- Left half of the body behind a drone's detachable tail joint. It carries fin and tailplane.
- Datum: the joint face (x 0), the centre plane, and the lower rod's axis (z 0).
- Joint ring: fills x 0 to 9. The body there is 78 mm wide, from z -28 to 62, and tapers to 20 x 14 mm at x 285. The ring's connector reaches back to x 16 at z 21, and its latch on this side to x 21 at z 19, up to 33 mm from the centre plane.
- Two 8 mm sleeves along x, at z 0 and 42, back to x 85.
- Fin: root from x 35 to 253, with an 8 mm upright tube at x 119.
- Tailplane: 8 mm cross sleeve at x 153, z 16. Its 173 mm root rib starts 36 mm from the centre plane, with a connector and latch behind the sleeve.
- Servo leads run from the joint to fin and tailplane.
- Load: 18 N of tail lift near x 155, shared by the two sleeves, whose rods carry it in bending.
- It is glued to the right half. 1,000 a year; low mass matters, since it sits far aft.

The shape is bulky, the loads are small and the part sits far behind the balance point, so moulded bead foam fits.

The cone is split on the centre plane. Every seat then opens to the joint: half-round channels for the rod sleeves and the fin tube, and a room for the leads. Tubes and wires are laid in before the halves close, and the mould needs no core for them. Behind the ring the room widens until a 5 mm wall is left; further aft the foam stays thicker around the fin and tailplane seats.

Each sleeve takes 9 N at 108 mm from its middle, or 970 N mm. It presses on the foam with at most 9 / (8 x 75) + 6 x 970 / (8 x 75²) = 0.14 MPa, low enough for glue and foam alone.

A stub grows out of the side and blends into the tailplane's section, with openings for sleeve, connector and latch. Two pegs, 6 mm across and 4 mm long, line this half up with the other while the glue sets.

The part in CadQuery (millimetres):

```python
"""Left tail cone half. x runs aft and the left side is -y. The joint face is at x = 871, the centre plane at y = 0, and the lower rod's axis at z = 78."""

import math
import cadquery as cq

FOAM_DRAFT = 2
EDGE = 3.4  # trailing edges, the thinnest that the foam fills
HULL = [(72, 32, 46, 110, 2.1, 2.1, 78), (95, 42, 40, 123, 2.3, 2.5, 80), (128, 53, 33, 138, 2.5, 3, 83), (170, 64, 25, 149, 2.6, 3.6, 86),
        (222, 72, 19, 156, 2.7, 4.2, 88), (255, 74, 9, 158, 2.8, 4.8, 89), (330, 76, 8, 160, 3, 5, 90), (450, 76, 8, 159, 3, 5, 90),
        (600, 70, 9, 154, 3, 5, 90), (690, 61, 27, 150, 3, 4.4, 92), (770, 51, 37, 146, 2.9, 3.8, 94), (871, 39, 50, 140, 2.8, 3.2, 97),
        (943, 35, 60, 136, 2.6, 2.8, 99), (1013, 32, 70, 130, 2.5, 2.6, 100), (1100, 27, 79, 122, 2.4, 2.4, 99), (1140, 20, 84, 112, 2.2, 2.2, 97),
        (1156, 10, 88, 102, 2, 2, 95)]
RING_X = 871
TAIL_X = HULL[-1][0]
TAIL_FOIL = [(c, t, -t) for c, t in ((0, 0), (0.0125, 0.16), (0.05, 0.3), (0.1, 0.39), (0.17, 0.46), (0.3, 0.5), (0.45, 0.47), (0.6, 0.38), (0.8, 0.21), (1, 0))]
TAILPLANE_Z = 94
TAIL_ROOT_Y = 45
RIB_DEPTH = 9
FIN = [(112, 915, 1115, 0, 21, 0), (172, 932, 1112, 0, 19.5, 0), (268, 958, 1107, 0, 16.5, 0), (338, 977, 1104, 0, 14, 0), (354, 986, 1103, 0, 12, 0),
       (363, 1000, 1102, 0, 9, 0), (367, 1022, 1102, 0, 6, 0)]
BLENDED_FIN = [(FIN[0][0], 906, 1124, 0, 30, 0), (125, 909, 1120, 0, 28, 0), (137, 917, 1115, 0, 23, 0), (150, 925, 1113, 0, 20.3, 0), *FIN[1:]]
TAIL_STUB = [(-1, 968, 1158, TAILPLANE_Z, 25, 0), (18, 970, 1158, TAILPLANE_Z, 25, 0), (27, 976, 1158, TAILPLANE_Z, 23.5, 0),
             (TAIL_ROOT_Y - RIB_DEPTH, 985, 1158, TAILPLANE_Z, 19, 0)]
GLUE = 0.1
PLAY = 0.3
HULL_WALL = 5
TAIL_TUBE, TAIL_SLEEVE, TAIL_RODS_Z = 8, 84, (78, 120)
TAILPLANE_SPAR_X = 1024
FIN_SPAR_X, FIN_SPAR_Z, FIN_STEP = 990, (80, 262), (962, 127)
RING_PROUD = 0.8
TAIL_LATCH_X = 1056
RING_LATCH_Z = 97
LATCH_DROP = 8
LATCH_LANCE = (10, 1, 0.9)
LANCE_ROOM = LATCH_LANCE[2] + PLAY
TAIL_PLUG_X = 1040


def block(x0, x1, y0, y1, z0, z1):
    return cq.Workplane("XY", origin=(x0, y0, z0)).box(x1 - x0, y1 - y0, z1 - z0, centered=False)


def row_at(rows, place):
    """The row at any place, on curves that pass through the given rows and never overshoot them."""
    steps = [b[0] - a[0] for a, b in zip(rows, rows[1:])]
    rates = [[(v - u) / h for u, v in zip(a, b)] for a, b, h in zip(rows, rows[1:], steps)]
    slopes = [rates[0], *([3 * (g + h) / ((2 * h + g) / p + (h + 2 * g) / q) if p * q > 0 else 0 for p, q in zip(a, b)]
                          for a, b, g, h in zip(rates, rates[1:], steps, steps[1:])), rates[-1]]
    k = min(max(sum(r[0] <= place for r in rows) - 1, 0), len(steps) - 1)
    t, h = (place - rows[k][0]) / steps[k], steps[k]
    return [(1 + 2 * t) * (1 - t) ** 2 * a + t * (1 - t) ** 2 * h * p + t * t * (3 - 2 * t) * b + t * t * (t - 1) * h * q
            for a, b, p, q in zip(rows[k], rows[k + 1], slopes[k], slopes[k + 1])]


def spread(a, b, count, crowd=1.0):
    """Places from a to b, which crowd toward b."""
    return [b - (b - a) * (1 - k / (count - 1)) ** crowd for k in range(count)]


def hull_row(x, wall=0.0):
    """The hull's row at x, a wall inside the skin."""
    here, ahead = row_at(HULL, x), row_at(HULL, x + 1)
    side, keel, crown = (wall * math.hypot(1, b - a) for a, b in zip(here[1:4], ahead[1:4]))
    return (x, here[1] - side, here[2] + keel, here[3] - crown, *here[4:])


def hull_wire(row):
    """The closed outline of one row of the hull."""
    x, half, keel, crown, upper, lower, widest = row
    points = []
    for k in range(24):
        c, s = math.cos(k * math.pi / 12), math.sin(k * math.pi / 12)
        reach, n = (crown - widest, upper) if s > 0 else (widest - keel, lower)
        r = (abs(c) ** n + abs(s) ** n) ** (-1 / n)
        points.append(cq.Vector(x, -half * r * c, widest + reach * r * s))
    return cq.Wire.assembleEdges([cq.Edge.makeSpline(points, periodic=True, parameters=list(range(25)))])


def hull(x0, x1, wall=0.0, crowd=1.0):
    places = spread(x0, x1, max(round((x1 - x0) / 24), 4) + 8, crowd)
    return cq.Workplane(obj=cq.Solid.makeLoft([hull_wire(hull_row(x, wall)) for x in places]))


def foil_points(foil, row):
    """(x, z) round an aerofoil: forward along its underside, then aft over its back."""
    _, lead, trail, base, thick, curl = row
    blunt = (0.5, -0.5)
    sides = [[(lead + c * (trail - lead), base + thick * z[k] + (EDGE * blunt[k] + curl) * c ** 3 + (EDGE * blunt[k]) * 0.6 * c * c * (1 - c)) for c, *z in foil] for k in (1, 0)]
    return sides[0][:0:-1] + sides[1]


def foil_wire(foil, row, y):
    points = [cq.Vector(x, y, z) for x, z in foil_points(foil, row)]
    runs = [math.sqrt(c) for c, _, _ in foil]
    curve = cq.Edge.makeSpline(points, parameters=[1 - s for s in runs[:0:-1]] + [1 + s for s in runs])
    return cq.Wire.assembleEdges([curve, cq.Edge.makeLine(points[-1], points[0])])


def flying_surface(foil, rows, places):
    """A surface that reaches out to the left, toward -y."""
    return cq.Workplane(obj=cq.Solid.makeLoft([foil_wire(foil, row_at(rows, place), -place) for place in places]))


FIN_PLACES = [*spread(FIN[0][0], FIN[1][0], 6)[:-1], *spread(FIN[1][0], FIN[-1][0], 18, 2)]
FIN_LEAD_X = FIN_SPAR_X + 11
CONE_PEGS = [(972, 77), (1100, 108)]

tail_stub = flying_surface(TAIL_FOIL, TAIL_STUB, spread(TAIL_STUB[0][0], TAIL_STUB[-1][0], 7))

# The fin's blank, stepped to clear the upper tail rod.
fin_root = (
    flying_surface(TAIL_FOIL, BLENDED_FIN, FIN_PLACES)
    .rotate((0, 0, 0), (1, 0, 0), -90)
    .cut(block(890, FIN_STEP[0], -20, 20, 100, FIN_STEP[1]))
)

cone = (
    hull(RING_X + RIB_DEPTH, TAIL_X, 0, 1.5)
    .union(tail_stub)
    .cut(block(800, 1200, 0, 60, 0, 200))
    .cut(fin_root)
)

# Open to the centre plane: the wire room, the seats of the tubes, and room for the ring's latch.
start, seat = RING_X + RIB_DEPTH, TAIL_TUBE + GLUE
ring_half = hull_row(RING_X)[1] + RING_PROUD
room = (
    cq.Sketch()
    .polygon([(start - 5, 86), (1085, 86), (1085, 105), (FIN_STEP[0], 105), (FIN_STEP[0] - 10, 112), (start - 5, 112), (start - 5, 86)])
    .vertices()
    .fillet(3)
)
wire_room = cq.Workplane("XZ", origin=(0, 0.5, 0)).placeSketch(room).extrude(20.5, taper=FOAM_DRAFT)
deep_room = (
    cq.Workplane("XZ", origin=(0, 0.5, 0))
    .placeSketch(room)
    .extrude(40.5, taper=FOAM_DRAFT)
    .intersect(hull(start + 9, TAILPLANE_SPAR_X - 12, HULL_WALL))
)
rod_seats = (
    cq.Workplane("YZ", origin=(start - 1, 0, 0))
    .pushPoints([(0, z) for z in TAIL_RODS_Z])
    .circle(seat / 2)
    .extrude(RING_X + TAIL_SLEEVE + 1 - (start - 1))
)
fin_spar_seat = cq.Workplane("XY", origin=(FIN_SPAR_X, 0, FIN_SPAR_Z[0])).circle(seat / 2).extrude(114 - FIN_SPAR_Z[0])

cone = (
    cone.cut(wire_room)
    .cut(deep_room)
    .cut(block(start - 1, start + 14, -(ring_half - LATCH_DROP + LANCE_ROOM), 1, RING_LATCH_Z - 5, RING_LATCH_Z + 5))
    .cut(rod_seats)
    .cut(fin_spar_seat)
    .cut(block(FIN_LEAD_X - 3, FIN_LEAD_X + 6, -7, 1, 100, 114))
)

# Through the tailplane's stub.
spar_window = cq.Workplane("XZ", origin=(TAILPLANE_SPAR_X, -10, TAILPLANE_Z)).circle(seat / 2).extrude(30)
cone = cone.cut(spar_window).cut(block(TAIL_PLUG_X - 7.5, TAIL_LATCH_X + 5, -40, -10, TAILPLANE_Z - 3.7, TAILPLANE_Z + 3.7))

for x, z in CONE_PEGS:
    peg = cq.Solid.makeCone(3, 2.8, 5, cq.Vector(x, -1, z), cq.Vector(0, 1, 0))
    cone = cone.union(cq.Workplane(obj=peg))

result = cone
```
